- Upright shaft of an indexing drive: eight rollers turn it, and it carries a dial. 600 a year.
- Heights in mm above the case's base.
- Dial on a face at 110: 25 bore, six M5 and two 5 mm dowels on a 40 circle.
- Seal lip for 55 diameter, between 100.5 and 108.5.
- Upper bearing: 40 bore, from 83 to 98, back upward; pushed on from below, and removable.
- Lower bearing: 17 bore, cone from 10.5 to 22.5, back downward; M17 × 1 nut and tab washer beneath.
- Eight radial studs at 45, evenly spaced: 6 mm shanks, 9 deep, under 12 mm plates seated 18 from the axis. Each has a locking groove 12.5 from the axis.
- The cam's rib comes within 20.5 of the axis.
- Loads: 15 N m, 1,300 N down, 1,000 N sideways at 110.

The turret is 38 mm across, so it passes through the 40 mm bearing. Flange, turret and journals can then be one turned piece, with no joint to slip under 15 N m. Tempered 42CrMo4 suits the ground seats.

Eight flats at 18 mm radius are 12.2 mm wide, just enough for the plates. The stud holes go 9.5 mm deep and keep about 1 mm of steel between their inner ends. M4 set screws reach the studs' grooves from below. The shaft under the turret is 19 mm, which leaves their holes 1 mm clear.

The flange's 55 mm rim is itself the seal's track, which saves height. Under it, a 47 mm abutment is narrower than the bearing's cone, so a puller can get behind.

The tail has a thread relief and a slot for the washer's tab. Flats and stud holes are cut in one clamping to keep the 45° pitch true.

CAD program (CadQuery, mm):

```python
"""Output shaft. Flange, turret and journals in one; the turret passes through the upper bearing, and a puller gets behind its cone."""

from math import radians, tan
import cadquery as cq

HEIGHT = 90
AXIS_Z = HEIGHT / 2
COARSE = {3: 0.5, 4: 0.7, 5: 0.8, 8: 1.25}  # ISO 261 pitches
BEARING_30203 = (17, 40, 13.25, 12, 11)  # ISO 355: bore, outside, width, cone, cup
BEARING_32908 = (40, 62, 15, 15, 12)
CONE_FIT = 0.014
DEBURR = 0.2
BREAK = 0.5
CHAMFER = 1
JOURNAL_D = BEARING_30203[0]
STOPS = 8
STEP = 360 / STOPS
ROLLER_R = 19
STUD_D = 6
STUD_SHANK = 10
STUD_GROOVE_AT = 6.5
STUD_SCREW_M = 4
PLATE_T = 1
BOSS_D, BOSS_H, FLANGE_D, FLANGE_Z, FLANGE_PCD = 25, 10, 55, 110, 40
FLANGE_M, FLANGE_HOLES, DOWEL_D = 5, 6, 5
FLANGE_T, FLANGE_THREAD, DOWEL_DEPTH, ABUTMENT_D, ABUTMENT_H = 12, 8, 8, 47, 2
TURRET_D = 38
TURRET_Z = 37
FLAT_TOP = 52
SHANK_D = 19
SHANK_Z = 25
TAIL_Z = 4
TAIL_CHAMFER = 0.7
CENTRE_DEPTH = 3
TAB_SLOT_W = 5
TAB_SLOT_DEPTH = 2
BIG_JOURNAL_D, BIG_W = BEARING_32908[0], BEARING_32908[2]
UPPER_CUP_Z, LOWER_CONE_Z = FLANGE_Z - FLANGE_T - BIG_W, 10.5
STUD_SCREW_R, STUD_HOLE = ROLLER_R - STUD_GROOVE_AT, STUD_SHANK - PLATE_T + 0.5


def turned(*corners):
    """A round piece from the (diameter, z) corners of its half section."""
    return cq.Workplane("XZ").polyline([(d / 2, z) for d, z in corners]).close().revolve(360, (0, 0), (0, 1))


def groove(d, z, width, depth):
    """Ring that cuts a groove in the diameter d, centred on z."""
    return turned((d + 1, z - width / 2), (d + 1, z + width / 2), (d - 2 * depth, z + width / 2), (d - 2 * depth, z - width / 2))


def mouth(d):
    """Corners of the countersink that breaks the rim of a hole."""
    return [(0, 0), (d + 2 * DEBURR, 0), (d, -DEBURR)]


def drill_end(d, depth):
    """Corners of the bottom of a blind hole, with the point of a 140 degree drill."""
    return [(d, -depth), (0, -depth - d / 2 * tan(radians(20)))]


def drilled(d, depth):
    """Blind hole down from z = 0."""
    return turned(*mouth(d), *drill_end(d, depth))


def drill_depth(m, depth):
    return depth + 2 * COARSE[m]


def tapped(m, depth):
    core = m - COARSE[m]
    return turned(*mouth(m), (m, -depth), (core, -depth), *drill_end(core, drill_depth(m, depth)))


def flange_holes(hole, count, start):
    """The hole repeated round the pitch circle of the flange."""
    return (
        cq.Workplane("XY", origin=(0, 0, FLANGE_Z))
        .polarArray(FLANGE_PCD / 2, start, 360, count)
        .eachpoint(lambda loc: hole.val().moved(loc), True)
    )


OUTPUT_TAIL = [(JOURNAL_D - 2 * TAIL_CHAMFER, TAIL_Z), (JOURNAL_D, TAIL_Z + TAIL_CHAMFER), (JOURNAL_D, SHANK_Z),
               (SHANK_D, SHANK_Z + CHAMFER), (SHANK_D, TURRET_Z), (TURRET_D - 2 * BREAK, TURRET_Z), (TURRET_D, TURRET_Z + BREAK),
               (TURRET_D, UPPER_CUP_Z - 2), (BIG_JOURNAL_D + CONE_FIT, UPPER_CUP_Z - 1), (BIG_JOURNAL_D + CONE_FIT, FLANGE_Z - FLANGE_T),
               (ABUTMENT_D, FLANGE_Z - FLANGE_T), (FLANGE_D, FLANGE_Z - FLANGE_T + ABUTMENT_H)]
OUTPUT_HEAD = [(FLANGE_D, FLANGE_Z - CHAMFER), (FLANGE_D - 2 * CHAMFER, FLANGE_Z), (BOSS_D, FLANGE_Z),
               (BOSS_D, FLANGE_Z + BOSS_H - CHAMFER), (BOSS_D - 2 * CHAMFER, FLANGE_Z + BOSS_H)]
NUT_RELIEF = (JOURNAL_D, LOWER_CONE_Z + 1, 2, 0.8)
TAB_SLOT_Z = LOWER_CONE_Z + TAB_SLOT_W / 2 + 0.5

shaft = turned((0, TAIL_Z + CENTRE_DEPTH), (2 * CENTRE_DEPTH * tan(radians(30)), TAIL_Z), *OUTPUT_TAIL, *OUTPUT_HEAD, (0, FLANGE_Z + BOSS_H))
shaft = shaft.cut(groove(*NUT_RELIEF))

# flats and stud holes for the followers
flat = (
    cq.Workplane("XY")
    .box(2 * PLATE_T, TURRET_D / 2, FLAT_TOP - TURRET_Z, centered=(False, True, False))
    .translate((ROLLER_R - PLATE_T, 0, TURRET_Z))
)
stud_hole = cq.Workplane("YZ", origin=(ROLLER_R - PLATE_T, 0, AXIS_Z)).circle(STUD_D / 2).extrude(-STUD_HOLE)
for k in range(STOPS):
    angle = STEP * (k + 0.5)
    shaft = shaft.cut(flat.rotate((0, 0, 0), (0, 0, 1), angle))
    shaft = shaft.cut(stud_hole.rotate((0, 0, 0), (0, 0, 1), angle))

stud_screws = (
    cq.Workplane("XY", origin=(0, 0, TURRET_Z))
    .polarArray(STUD_SCREW_R, STEP / 2, 360, STOPS)
    .circle(STUD_SCREW_M / 2)
    .extrude(AXIS_Z - TURRET_Z)
)
shaft = shaft.cut(stud_screws)

shaft = shaft.cut(flange_holes(tapped(FLANGE_M, FLANGE_THREAD), FLANGE_HOLES, 0))
shaft = shaft.cut(flange_holes(drilled(DOWEL_D, DOWEL_DEPTH), 2, 90))

tab_slot = (
    cq.Workplane("YZ")
    .workplane(offset=JOURNAL_D / 2 - TAB_SLOT_DEPTH)
    .slot2D(2 * TAB_SLOT_Z, TAB_SLOT_W, 90)
    .extrude(TAB_SLOT_W)
)
result = shaft.cut(tab_slot)
```
